Inside a prosthetic thumb, a steel lead screw moves a nut that pushes on two links and so bends the thumb. The datum is the point where the links' pivot axis crosses the screw's axis.

- Screw: 4 mm, 1 mm pitch, greased; the nut travels 8 mm.
- Thrust up to 240 N, shared by both links. They lean up to 18° from the screw, which gives up to 78 N of side force.
- Edges of a 0.8 mm steel plate guide the nut at 3.1 mm from the axis on one side and 4.1 mm on the other.
- Two fixed arms, 1.5 mm thick and 5.2 mm apart, stand beside the nut. They are relieved for a pivot up to 4.4 mm across.
- Links: 1 mm thick, 3.03 mm bores, inner faces 8.4 mm apart.
- Nothing may stand out more than 5.4 mm from the middle.
- 25 a year.

The nut slides and turns on steel under load, so it is phosphor bronze, milled from a block with its pivots in one piece. The block is 7 x 5 x 5 mm: 0.1 mm clear of the guide plate's edges and 0.1 mm clear of each arm.

A trunnion stands on each side. The first length is 3.8 mm across and reaches 4.1 mm from the middle, through the relief in the arm. At its root that halves the stress of a plain 3 mm pin. The outer 3 mm part carries the link and ends at 5.25 mm.

Each trunnion takes 126 N from a link at its full lean, at 2.2 mm from the block. That is 278 N mm, or about 52 MPa at its root. The weak place is behind it: a 4 mm thread in a 5 mm block leaves only 0.5 mm of wall beside the screw. The arms leave no room for more. Five turns of thread share the thrust.

The part in build123d (millimetres):

```python
"""Thumb nut. Slides between the two fixed arms, and pushes on a link with each trunnion."""

from build123d import *

LINK_T = 1
SCREW_D = 4
THUMB_PIN = 3
THUMB_NUT, NUT_TOP, NUT_FOOT, NUT_COLLAR = 5, 3, 4, 3.8  # the block's length and width (both 5), its two sliding faces' distances from the screw's axis, and the diameter of the trunnions' thick part
ARM_Y = 2.6
ARM_T = 1.5
THUMB_LINK_Y = ARM_Y + ARM_T + 0.1
THUMB_PIN_END = THUMB_LINK_Y + LINK_T + 0.05


def rounded(points, radius):
    """A closed outline with all its corners rounded."""
    with BuildSketch(mode=Mode.PRIVATE) as outline:
        with BuildLine():
            Polyline(*points, close=True)
        make_face()
        if radius:
            fillet(outline.vertices(), radius)
    return outline.sketch


def thumb_nut_outline():
    return rounded([(-NUT_FOOT, -THUMB_NUT / 2), (NUT_TOP, -THUMB_NUT / 2), (NUT_TOP, THUMB_NUT / 2), (-NUT_FOOT, THUMB_NUT / 2)], 0.5)


with BuildPart() as nut:
    with BuildSketch():
        add(thumb_nut_outline())
    extrude(amount=THUMB_NUT / 2, both=True)
    Cylinder(NUT_COLLAR / 2, 2 * (ARM_Y + ARM_T))
    Cylinder(THUMB_PIN / 2, 2 * THUMB_PIN_END)
    with Locations(Plane.XZ):
        Hole(SCREW_D / 2)

result = nut.part
```
